At each arm tip of a drone, two motors sit back to back, one facing up and one down. Two of these pieces close on the arm and carry them. The datum is the motor axis, with the arm's axis as mid-plane.

- Motor: 76 mm base, four M4 threads 6.5 mm deep on a 40 mm circle. Its leads leave 28 mm outboard, and their 20 × 8 mm plug must pass through.
- The mated plug, 28 mm long, lies inside; so do leads from the arm.
- Arm: 30 mm diameter, ending 38 mm inboard, with a vertical 4.2 mm cross hole 48 mm inboard.
- Light: 56 × 11 mm, its flat back 27 mm outboard. Each piece takes one M2.5 screw, 22.5 mm to the right and 2.5 mm above mid-plane, seen from outboard with that piece's motor on top.
- Load: 62 N thrust and 3 N m torque per motor; both thrusts act the same way.
- Light weight matters, as the mass sits at the arm's tip.
- 320 a year, all alike.

Mass at the tip and a true motor face both point to a milled 6061-T6 shell, anodised. The drum is 76 mm across, like the motor's base, with 1.5 mm walls and a 2.5 mm floor under the motor. An M4 × 8 screw then has 5.5 mm of thread in the motor. A 26 × 11 mm slot passes the plug, and a pocket nearly 14 mm deep holds it. A 22 mm wide throat lets the arm's leads in.

The neck grips 46 mm of the arm. Both thrusts give 123 N × 61 mm = 7.5 N m at its middle, which the neck takes by bearing on the arm. The cross bolt stands in line with the thrusts and takes none of it; it keeps the neck from turning on the arm or sliding off. One lug has two clearance holes and the other two M3 threads, so a half turned over fits its twin.

The necks stand 1 mm apart and the drums 0.3 mm. As long as the tube is less than 0.3 mm smaller than the bore, the necks grip before the drums meet. The neck's back is cut flat with the drum, which leaves 1.5 mm over the arm. Of the two bosses inside the drum, one is threaded for this half's light screw.

The model, in build123d:

```python
"""Pod half. The motor stands on top, the arm comes from -x. One lug is drilled and the other tapped, so that two like halves pair."""

import math
from build123d import *

UP = (Align.CENTER, Align.CENTER, Align.MIN)
CLEAR = {2.5: 2.7, 3: 3.4, 4: 4.5}
MOTOR_U = 780
ARM_D = 30
ARM_KEY, KEY_HOLE = 5.5, 4.2  # the arm's cross hole: how far past ARM_END, where the tube stops and a collar carries the arm on, and its diameter
COLLAR_L = 15.5
CLAMP_SLIT = 1
POD_R, POD_H, POD_WALL, POD_FLOOR = 38, 16.5, 1.5, 2.5
POD_PLAY = 0.15  # off each joint face, so that the necks grip before the drums meet
NECK_END, NECK_R, NECK_W, NECK_LUG, NECK_BLEND = 84, 17.5, 47, 6, 6.5
NECK_SCREWS, NECK_SCREW_V, NECK_SEAT_D = (52, 76), 19.5, 6.35
THROAT_W, THROAT_H, POCKET_R = 22, 9, 3.5
BOSS_X, BOSS_V = 18.5, 17.5
PHASE_SLOT = (28, 11, 26)
ARM_END = MOTOR_U - POD_R - COLLAR_L
POD_KEY = MOTOR_U - ARM_END - ARM_KEY
LENS_X = 27
LENS = (15, 56, 11)
LENS_SCREW = (22.5, 2.5)
MOTOR_PCD = 40


def pairs(spots):
    return [(u, side * v) for u, v in spots for side in (1, -1)]


def corners(x, y):
    return [(x, y), (-x, y), (-x, -y), (x, -y)]


def circle_of_four(pcd):
    return corners(pcd / math.sqrt(8), pcd / math.sqrt(8))


def pod_outline():
    with BuildSketch(mode=Mode.PRIVATE) as plan:
        Circle(POD_R)
        Rectangle(NECK_END, NECK_W, align=(Align.MAX, Align.CENTER))
        fillet([v for v in plan.vertices() if -POD_R < v.X < 0], NECK_BLEND)
    return plan.face()


def pod_pocket():
    """The room for the motor's plug, with two bosses behind the light; one of them takes its screw."""
    with BuildSketch(mode=Mode.PRIVATE) as plan:
        Circle(POD_R - POD_WALL)
        with Locations(*pairs([(BOSS_X + POD_R / 2, BOSS_V + POD_R / 2)])):
            Rectangle(POD_R, POD_R, mode=Mode.SUBTRACT)
        fillet([v for v in plan.vertices() if abs(v.Y) > 1 and math.hypot(v.X, v.Y) > POD_R - POD_WALL - 1], POCKET_R)
    return plan.face()


def neck_section():
    """The neck across the arm: a round back that blends into the two lugs."""
    with BuildSketch(mode=Mode.PRIVATE) as section:
        Circle(NECK_R)
        Rectangle(2 * NECK_W, 2 * NECK_LUG)
        fillet([v for v in section.vertices() if abs(v.X) < NECK_R and v.Y > 1], NECK_BLEND)
        Rectangle(2 * NECK_W, 2 * NECK_R, align=(Align.CENTER, Align.MAX), mode=Mode.SUBTRACT)
    return section.face()


with BuildPart() as half:
    extrude(pod_outline(), POD_H)
    with BuildSketch(Plane.YZ.offset(-POD_R)):
        Rectangle(2 * NECK_W, 2 * NECK_R + 2)
        add(neck_section(), mode=Mode.SUBTRACT)
        Circle(ARM_D / 2)
        Rectangle(2 * NECK_W, CLAMP_SLIT)
    extrude(amount=-NECK_END, mode=Mode.SUBTRACT)
    extrude(pod_pocket(), POD_H - POD_FLOOR, mode=Mode.SUBTRACT)
    Box(POD_R + 1, THROAT_W, THROAT_H, align=(Align.MAX, Align.CENTER, Align.MIN), mode=Mode.SUBTRACT)
    with Locations((LENS_X, 0)):
        Box(POD_R, 2 * POD_R, LENS[2] / 2 + 0.1, align=(Align.MIN, Align.CENTER, Align.MIN), mode=Mode.SUBTRACT)
    with BuildSketch():
        with Locations((PHASE_SLOT[0], 0)):
            SlotOverall(PHASE_SLOT[2], PHASE_SLOT[1], rotation=90)
        with Locations(*circle_of_four(MOTOR_PCD)):
            Circle(CLEAR[4] / 2)
        with Locations((-POD_KEY, 0)):
            Circle(KEY_HOLE / 2)
        with Locations(*[(-x, NECK_SCREW_V) for x in NECK_SCREWS]):
            Circle(CLEAR[3] / 2)
        with Locations(*[(-x, -NECK_SCREW_V) for x in NECK_SCREWS]):
            Circle(3 / 2)
    extrude(amount=POD_H, mode=Mode.SUBTRACT)
    with Locations(*[(-x, NECK_SCREW_V, NECK_LUG) for x in NECK_SCREWS]):
        Cylinder(NECK_SEAT_D / 2, POD_H, align=UP, mode=Mode.SUBTRACT)
    with BuildSketch(Plane.YZ.offset(LENS_X)):
        with Locations(LENS_SCREW):
            Circle(2.5 / 2)
    extrude(amount=BOSS_X - LENS_X - 1, mode=Mode.SUBTRACT)
    split(bisect_by=Plane.XY.offset(POD_PLAY))

result = half.part
```
